- Guards a ducted propeller at the corner of an underwater machine against knocks from the ship's side, and keeps out debris thicker than 50 mm.
- Datum: the machine's flat corner face, at the height of the propeller's axis.
- Duct: 350 mm outside diameter, its axis parallel to the face and 92 mm behind it.
- Ribs are welded to two foot plates, 6.35 mm thick and 44 mm high, on the face at 215 mm above and below datum.
- Ribs stand side by side along the duct's axis, 50 mm apart from centre to centre. Three 10 mm round bars run through all of them.
- 144 a year, in seawater.

A round duct is best guarded by an arc. This one has a mean radius of 245 mm and stands 140 mm out from the face. Its inner edge passes 37 mm clear of the duct at the nearest point, which is room to bend in a knock.

At 144 a year, cutting arcs from plate by laser beats bending bar: every rib comes out alike, with its holes in place. I use 9.5 mm mild steel, which dents before it cracks and welds easily. At 50 mm pitch the gaps are 40.5 mm.

The rib is 20 mm deep, so a 10.2 mm hole leaves 4.9 mm on each side of a bar. The holes lie at the middle and 36° either way, and the bars tie the ribs together against a blow from the side.

Both ends are cut flat, 6.35 mm from the face, and land on the feet.

CAD program (build123d, mm):

```python
"""Cage rib."""

import math
from build123d import *

T6 = 6.35
T10 = 9.53
SLIP = 0.2  # play of a tube or bar in the cut hole that it is welded into
CAGE_R, CAGE_BULGE, CAGE_DEPTH, CAGE_BAR, CAGE_BAR_ANGLES = 245, 130, 20, 10, (-36, 0, 36)


def polar(r, degrees, about=(0, 0)):
    return about[0] + r * math.cos(math.radians(degrees)), about[1] + r * math.sin(math.radians(degrees))


CAGE_ARC_AT = (CAGE_BULGE - CAGE_R, 0)
CAGE_BARS_AT = [polar(CAGE_R, a, CAGE_ARC_AT) for a in CAGE_BAR_ANGLES]

with BuildPart() as rib:
    with BuildSketch():
        with Locations(CAGE_ARC_AT):
            Circle(CAGE_R + CAGE_DEPTH / 2)
            Circle(CAGE_R - CAGE_DEPTH / 2, mode=Mode.SUBTRACT)
        split(bisect_by=Plane.YZ.offset(T6))
        with Locations(*CAGE_BARS_AT):
            Circle((CAGE_BAR + SLIP) / 2, mode=Mode.SUBTRACT)
    extrude(amount=T10)

result = rib.part
```
